The upper tank of a cleaning robot stores at least 120 L of dirty water under a vacuum of 0.05 bar, at most 0.1.

Heights are from the floor, y from the nose, x to the left. It sits on the clean-water tank along a joint that falls rearward by 1.8° from 881 high at y 130. Up to y 424 its top is a deck at 984 for the electronics. There its front wall rises, leaning back to y 512 at the roof, 1,330 high; the hood over the electronics is screwed to this wall. The rear face is at y 1,212 and holds a handlebar (300 N). Stay within 380 of the centreline.

Through the floor pass 50 mm pipes at y 1,103, x 0 and 138, and a 30 mm drain at x 315, y 1,122. A 63 mm cable pipe at y 300 crosses floor and deck. Two more ports need 26 mm holes: a level switch in the floor at x -134, y 1,085, and the valve that limits the vacuum, in the rear face at x -60, 1,150 high. Staff must reach in to clean it, under a lid on the roof. Covers get screwed on all round. 400 a year.

A closed vessel of this size at 400 a year points to rotational moulding: one hollow piece from a cheap mould, with no seams to leak. HDPE stands detergent, and its pipes can be welded in. The wall is 6 mm and the main outer edges are rounded to 11 so that the powder flows evenly.

At 0.1 bar, a 400 mm square of wall carries 1.6 kN, so the floor and front wall need ribs. Moulded ribs would lock the part in its two mould halves, which part on the middle plane. I leave those walls plain, for ribs that are welded in afterwards.

The 440 × 370 opening is routed in a recess under the lid, wide enough for arms and ribs. The floor follows the 1.8° joint, so water runs to the rear, where the drain is.

Screws must not pierce the vessel. The 33 threaded inserts go into blind pockets with an unbroken skin round each. Only the ports are drilled through, in a jig.

The part in build123d (millimetres):

```python
"""Recovery tank."""

import math
from functools import cache
from build123d import *

def sin(a):
    return math.sin(math.radians(a))


def cos(a):
    return math.cos(math.radians(a))


def tan(a):
    return math.tan(math.radians(a))


SIDES = (1, -1)
DOWN = (0, 0, -1)
LEFT = (1, 0, 0)
FRONT = (0, -1, 0)
REAR = (0, 1, 0)
tank_wall = 6
edge_r = 11
seam = 5
pin_gain = 0.3
root_gain = 1.5
roof = 1330
corner_x = 296
corner_angle = 25
band_y, band_top, band_lean = 130, 984, 16
hood_seam_low, hood_seam_top = 424, 512
seam_z, seam_fall = 881, 1.8
flank_x, flank_y, flank_z, flank_flare, flank_lean = 298, 500, 860, 2, 1.3
relief_1, relief_2 = 20, 37
brow_z = 1238
lid_y0, lid_y1, lid_z = 592, 1062, 1258
latch_ys = (686, 968)
lid_hinge_ys = (555, 1099)
groove_floor = 311
back_y, back_knee, back_top = 1212, 1180, 1135
corner_pod_x, corner_pod_y, corner_pod_z0, corner_pod_z1 = 240, 1085, 1036, 1198
bay_x = 226
bay_rear = 1190
opening = (-220, 220, 640, 1010)  # under the lid
pipe_d = 50
duct_d = 63
port_hole = 26
drain_d = 30
vacuum_at = (0, 1103)
riser_at = (138, 1103)
duct_at = (0, 300)
fin_y = 528
fin_depth = 44
hose_x = 313
hose_y = 1122
case_y0 = 238
case_y1 = 400
INSERT, INSERT_TIGHT = {4: (6, 10), 6: (9, 13), 8: (12, 16)}, 0.08


def outline(points, inset=0.0):
    """A face through corners (u, v) or (u, v, radius), drawn inward by inset."""
    spots, radii = [Vector(*p[:2]) for p in points], [p[2] if len(p) > 2 else 0 for p in points]
    if sum(a.cross(b).Z for a, b in zip(spots, spots[1:] + spots[:1])) < 0:
        spots, radii = spots[::-1], radii[::-1]
    corners = []
    for before, at, after, r in zip(spots[-1:] + spots[:-1], spots, spots[1:] + spots[:1], radii):
        a, b = (at - before).normalized(), (after - at).normalized()
        turn = math.atan2(a.cross(b).Z, a.dot(b))
        inward = Vector(-a.Y - b.Y, a.X + b.X).normalized()
        at = at + inward * (inset / math.cos(turn / 2))
        r = r and r - math.copysign(1, turn) * inset
        reach = r * abs(math.tan(turn / 2))
        corners.append((at - a * reach, at + inward * math.copysign(r / math.cos(turn / 2) - r, turn), at + b * reach))
    edges = []
    for (start, middle, end), following in zip(corners, corners[1:] + corners[:1]):
        if (end - start).length > 1e-6:
            edges.append(Edge.make_three_point_arc(start, middle, end))
        if (following[0] - end).length > 1e-6:
            edges.append(Edge.make_line(end, following[0]))
    return Face(Wire(edges))


def both_sides(half):
    """The corners of an outline that is symmetric about u = 0, from those of one half."""
    return [*half, *((-p[0], *p[1:]) for p in half[::-1])]


def box(u0, u1, v0, v1, r=0):
    return [(u0, v0, r), (u1, v0, r), (u1, v1, r), (u0, v1, r)]


def prism(view, points, start, end, mode=Mode.ADD):
    """Extrudes an outline seen along "x" (y, z), "y" (x, z), "z" (x, y) or on a plane, from start to end."""
    plane = {"x": Plane.YZ, "y": Plane.XZ, "z": Plane.XY}[view] if isinstance(view, str) else view
    if view == "y":
        start, end = -start, -end
    face = outline(points) if isinstance(points, list) else points
    return extrude(plane.offset(start) * face, amount=end - start, dir=plane.z_dir, mode=mode)


def frustum(plane, points, level, to, slope, inset=0.0):
    """The outline at level on a plane, growing by slope a millimetre on its way to another level."""
    near, far = outline(points, inset).moved(Pos(0, 0, level)), outline(points, inset - slope * abs(to - level)).moved(Pos(0, 0, to))
    faces = [near, far]
    for a, b in zip(near.edges(), far.edges()):
        if a.geom_type == GeomType.LINE:
            faces.append(Face(Wire.make_polygon([a @ 0, a @ 1, b @ 1, b @ 0])))
        else:
            faces.append(Face.revolve(Edge.make_line(a @ 0, b @ 0), math.degrees(a.length / a.radius), Axis(a.arc_center, (a @ 0 - a.arc_center).cross(a % 0))))
    return Solid(Shell(faces)).moved(plane.location)


def pair(solid):
    return [solid, solid.mirror(Plane.YZ)]


def spot(at, out):
    """A place whose z points out of the work, as a screw's does."""
    return Location(Plane(origin=at, z_dir=out))


def bore(places, d, depth, above=0.0, mode=Mode.SUBTRACT):
    """Round holes (or, added, round pins) that go down from each place."""
    add([Solid.make_cylinder(d / 2, depth + above).moved(place * Pos(0, 0, -depth)) for place in places], mode=mode)


def polar(radius, angle, centre=(0, 0)):
    return (centre[0] + radius * cos(angle), centre[1] + radius * sin(angle))


def carried(place, places):
    return [place * p for p in places]


def mirrored(places):
    return [Location(Plane(Vector(-p.position.X, p.position.Y, p.position.Z), x_dir=Vector(-x.X, x.Y, x.Z), z_dir=Vector(-z.X, z.Y, z.Z)))
            for p in places for x, z in [(p.x_axis.direction, p.z_axis.direction)]]


def pockets(seats, wall=0):
    """The round-ended pockets that pins in a rotational mould leave for the inserts {thread: places}; grown by a wall, the bosses that close round them."""
    solids = []
    for d, spots in seats.items():
        radius = (INSERT[d][0] - INSERT_TIGHT) / 2 + wall
        depth = INSERT[d][1] + radius
        root = [(radius, 2 * pin_gain - wall - root_gain), (radius + root_gain, 2 * pin_gain - wall), (radius + root_gain, 3)] if wall > tank_wall else [(radius, 3)]
        pin = Solid.revolve(Plane.XZ * outline([(0, -depth), (radius, -depth, radius), *root, (0, 3)]), 360, Axis.Z)
        solids += [pin.moved(place) for place in spots]
    return solids


def sharp_edges(part):
    normals = {}
    for face in part.faces():
        for edge in face.edges():
            normals.setdefault(edge, []).append(face.normal_at(edge @ 0.5))
    return [edge for edge, n in normals.items() if len(n) == 2 and n[0].get_angle(n[1]) > 1]


def inside_of(form, wall):
    return form.solid().offset_3d([], -wall, kind=Kind.ARC)


def hollow(form, wall, seats, room=None):
    """A rotational moulding: an even skin inside the form, unbroken round each insert."""
    return form.solid().cut(*pockets(seats)).cut((room or inside_of(form, wall)).cut(*pockets(seats, wall + pin_gain)))


def hood_seam(z):
    return hood_seam_low + (z - band_top) * (hood_seam_top - hood_seam_low) / (roof - band_top)


def tank_seam(y):
    return seam_z - (y - band_y) * tan(seam_fall)


def flank_at(y, z):
    return flank_x + (y - flank_y) * tan(flank_flare) - (z - flank_z) * tan(flank_lean)


def roof_side(z):
    return corner_x + (roof - z) * tan(corner_angle)


flank_normal = Vector(1, -tan(flank_flare), tan(flank_lean))
flank = Plane((flank_at(0, 0), 0, 0), x_dir=(tan(flank_flare), 1, 0), z_dir=flank_normal)
swell_1 = [(428, 360), (598, 960, 85), (1400, 938), (1400, 360)]
shoulder = [(1162, 800), (1150, 972, 14), (1400, 972), (1400, 800)]
floor_plane = Plane((0, 0, tank_seam(0)), x_dir=LEFT, z_dir=(0, -sin(seam_fall), -cos(seam_fall)))
front_wall = Plane((0, hood_seam_low, band_top), x_dir=LEFT, z_dir=(0, band_top - roof, hood_seam_top - hood_seam_low))
tank_opening = box(*opening, 30)


def under_tank(x, y):
    return spot((x, y, tank_seam(y)), floor_plane.z_dir)


front_brackets = [floor_plane.location * Pos(s * bay_x, -290, 0) * Rot(0, 0, 90 - 90 * s) for s in SIDES]
bracket_up = Pos(-28, 0, 0)
rear_bracket_x = 150
rear_bracket_side = [spot((s * rear_bracket_x, back_y, 880), REAR) for s in SIDES]
hood_screws = [spot((s * 75, hood_seam(1130), 1130), front_wall.z_dir) for s in SIDES]
case_screws = [Pos(s * 110, y, band_top) for s in SIDES for y in (case_y0 + 14, case_y1 - 14)]
vacuum_place = floor_plane.location * Pos(vacuum_at[0], -vacuum_at[1] / cos(seam_fall), 0)
vacuum_ears = [Pos(x, y, 0) for x, y in (polar(90, 40), polar(90, 180), polar(90, -40))]
console_screws = [spot((s * 165, back_y, z), REAR) for s in SIDES for z in (1100, 1150)]
handle_screws = [spot((s * 70, back_y, z), REAR) for s in SIDES for z in (948, 1045)]
corner_pod_screws = [spot((corner_pod_x, 1160, z), LEFT) for z in (1058, 1178)]
fin_screws = [Pos(x, fin_y + fin_depth / 2, roof) for x in (20, 96)]
lid_normal = (-cos(corner_angle), 0, sin(corner_angle))
lid_hinge_screws = [[spot((-roof_side(z), y, z), lid_normal) for y in ys for z in (1284, 1310)] for ys in (lid_hinge_ys, (lid_y0 + 26, lid_y1 - 26))]
keeper_z = 1200
keeper_places = [spot((flank_at(y, keeper_z), y, keeper_z), flank_normal) for y in latch_ys]
level_switches = [spot((-60, bay_rear, 470), FRONT), under_tank(-134, 1085)]
drain_place, relief_place = under_tank(hose_x + 2, hose_y), spot((-60, back_y, 1150), REAR)
recovery_seats = {8: [*hood_screws, *handle_screws, *rear_bracket_side, *(place * bracket_up for place in front_brackets)],
                  6: [*case_screws, *carried(vacuum_place, vacuum_ears), *console_screws, *corner_pod_screws, *mirrored(corner_pod_screws), *fin_screws, *lid_hinge_screws[0], *keeper_places]}


@cache
def recovery_tank_body():
    with BuildPart() as form:
        add(pair(frustum(flank, box(100, 1400, 800, 1400), 0, -150, 0)))
        prism("z", both_sides([(349 + 150 * tan(23), 100), (349 - 200 * tan(23), 450), (230, 1400)]), 800, 1400)
        add(pair(frustum(flank, [(547, 780), swell_1[1], (1116, 946, 36), (1116, 1000, 14), (1400, 1000), (1400, 780)], relief_1, -4, 1)))
        add(pair(frustum(flank, shoulder, relief_2 + 5, relief_1 - 3, 0.7)))
        prism("y", both_sides([(250, brow_z - 48), (roof_side(brow_z), brow_z), (roof_side(1400), 1400)]), 400, 1400)
        prism("x", [(60, tank_seam(60)), (back_y, tank_seam(back_y)), (back_y, back_knee, 30), (back_top, roof, 75), (hood_seam_top, roof), (hood_seam_low, band_top), (60, band_top)], -400, 400, Mode.INTERSECT)
        nose = both_sides([(corner_x, band_y), (corner_x + 400 * tan(corner_angle), band_y + 400), (480, 1400)])
        extrude(Plane.XY.offset(seam_z) * outline(nose).moved(Pos(0, -100 * tan(band_lean), -100)), amount=700, dir=(0, sin(band_lean), cos(band_lean)), mode=Mode.INTERSECT)
        for s in SIDES:
            prism("y", [(s * 400, 1200), (s * roof_side(1200), 1200), (s * roof_side(1420), 1420), (s * 400, 1420)], 400, 1400, Mode.SUBTRACT)
        prism("x", box(lid_y0 - seam, lid_y1 + seam, lid_z - 4, 1400, 16), -400, 400, Mode.SUBTRACT)
        for s in SIDES:
            prism("x", box(corner_pod_y, 1400, corner_pod_z0, corner_pod_z1, 16), s * corner_pod_x, s * 400, Mode.SUBTRACT)
        fillet(sharp_edges(form.part), edge_r)
    return form.part


def brow_cuts(grown):
    """Grooves for the latches, and room for the fingers under the lid."""
    with BuildPart(mode=Mode.PRIVATE) as cuts:
        for y in latch_ys:
            prism("z", outline(box(groove_floor, 420, y - 26, y + 26, 12), -grown), 1150, 1300)
        with BuildPart() as room:
            prism("x", outline(box(782, 872, 1231, 1320, 14), -grown), 294 - grown, 420)
            fillet(room.faces().sort_by(Axis.X)[0].edges(), 8 + grown)
    return cuts.part


@cache
def recovery_tank_form():
    with BuildPart() as form:
        add(recovery_tank_body())
        add(brow_cuts(0), mode=Mode.SUBTRACT)
        fillet(sharp_edges(form.part), 5)
    return form.part


def recovery_tank_room():
    room = inside_of(recovery_tank_body(), tank_wall).cut(brow_cuts(tank_wall)).solid()
    return room.fillet(2.5, sharp_edges(room))


with BuildPart() as part:
    add(hollow(recovery_tank_form(), tank_wall, recovery_seats, recovery_tank_room()))
    prism("z", tank_opening, lid_z - 14, lid_z, Mode.SUBTRACT)
    bore([vacuum_place, under_tank(*riser_at)], pipe_d, tank_wall + 3, 2)
    bore([spot((*duct_at, tank_seam(duct_at[1])), DOWN), Pos(*duct_at, band_top)], duct_d, tank_wall + 3, 2)
    bore([level_switches[1], relief_place], port_hole, tank_wall + 1.5, 0.5)
    bore([drain_place], drain_d, tank_wall + 1.5, 0.5)

result = part.part
```
